Between a 30 mm shaft and a 15 mm thick track sprocket, this part passes up to 230 N m in both directions. Taking the sprocket's middle plane as datum, the shaft has two opposite 8 x 7 x 50 mm keys centred on it, and the sprocket has a 50.4 mm centre hole and six 9 mm holes on a 74 mm circle; bearing rings stand 42 mm to each side, with a 13.5 mm spacer before each, and the track's guide horns sweep down to 82 mm radius. The bearings must never be pinched endwise, it works in mud, and the carrier's maker needs 240 a year.

Between the spacers there are 57 mm. I make the hub 56 mm long, which leaves 0.5 mm at each end, so it can't pinch the bearings.

At 230 N m the keys press with 230 / 0.015 / (1.5 x 42 x 3) = 81 MPa, counting two as one and a half. C45 takes that. One key alone would see 122 MPa.

It is turned from bar, with flange and bore in one chucking so that the sprocket runs true. The 50 mm body centres the sprocket, which sits against a flange 96 mm across and 10 mm thick, tapped for six M8 screws. At about 16 kN each and friction 0.15, they hold 14 kN at the screw circle against the 6.2 kN needed.

The two keyways are broached 3.3 mm deep, leaving 6.7 mm of wall. An M6 set screw over one key, 18 mm from the middle plane, fixes the hub on the shaft.

CAD program (build123d, mm):

```python
"""Sprocket hub."""

import math
from build123d import *

SPROCKET_T = 15
HUB_D = 50
HUB_L = 56
HUB_FLANGE_D = 96
HUB_FLANGE_T = 10
HUB_PCD = 74
HUB_SCREWS = 6
HUB_SET_SCREW_Z = 18
SHAFT_D = 30
KEY_W = 8
HUB_KEYWAY = 3.3


def circle_of(pcd, count, start=0):
    """Places at even steps on a pitch circle."""
    angles = [math.radians(start + 360 * k / count) for k in range(count)]
    return [(pcd / 2 * math.cos(a), pcd / 2 * math.sin(a)) for a in angles]


def section(points):
    """Half the section of a round piece, from (radius, height) corners."""
    with BuildSketch(Plane.XZ) as half:
        Polygon(*points, align=None)
    return half.sketch


def along_x(x, y, z, way=1):
    """A place whose z axis runs along the part's x axis, square to the bore, and whose x axis runs along the bore."""
    return Location(Plane((x, y, z), x_dir=(0, 0, 1), z_dir=(way, 0, 0)))


HUB_PROFILE = [(HUB_D / 2 - 1, -HUB_L / 2), (HUB_D / 2, 1 - HUB_L / 2), (HUB_D / 2, -SPROCKET_T / 2 - HUB_FLANGE_T),
               (HUB_FLANGE_D / 2 - 0.5, -SPROCKET_T / 2 - HUB_FLANGE_T), (HUB_FLANGE_D / 2, 0.5 - SPROCKET_T / 2 - HUB_FLANGE_T),
               (HUB_FLANGE_D / 2, -0.5 - SPROCKET_T / 2), (HUB_FLANGE_D / 2 - 0.5, -SPROCKET_T / 2), (HUB_D / 2, -SPROCKET_T / 2),
               (HUB_D / 2, HUB_L / 2 - 1), (HUB_D / 2 - 1, HUB_L / 2)]
HUB_HOLES = circle_of(HUB_PCD, HUB_SCREWS, 30)

bore = SHAFT_D / 2
with BuildPart() as hub:
    revolve(section([(bore, 0.5 - HUB_L / 2), (bore + 0.5, -HUB_L / 2), *HUB_PROFILE, (bore + 0.5, HUB_L / 2), (bore, HUB_L / 2 - 0.5)]), Axis.Z)
    Box(2 * (bore + HUB_KEYWAY), KEY_W, HUB_L, mode=Mode.SUBTRACT)
    with Locations(HUB_HOLES):
        Hole(8 / 2)  # M8
    with Locations(along_x(HUB_D / 2, 0, HUB_SET_SCREW_Z)):
        Hole(6 / 2, HUB_D / 2)  # M6, over a key

result = hub.part
```
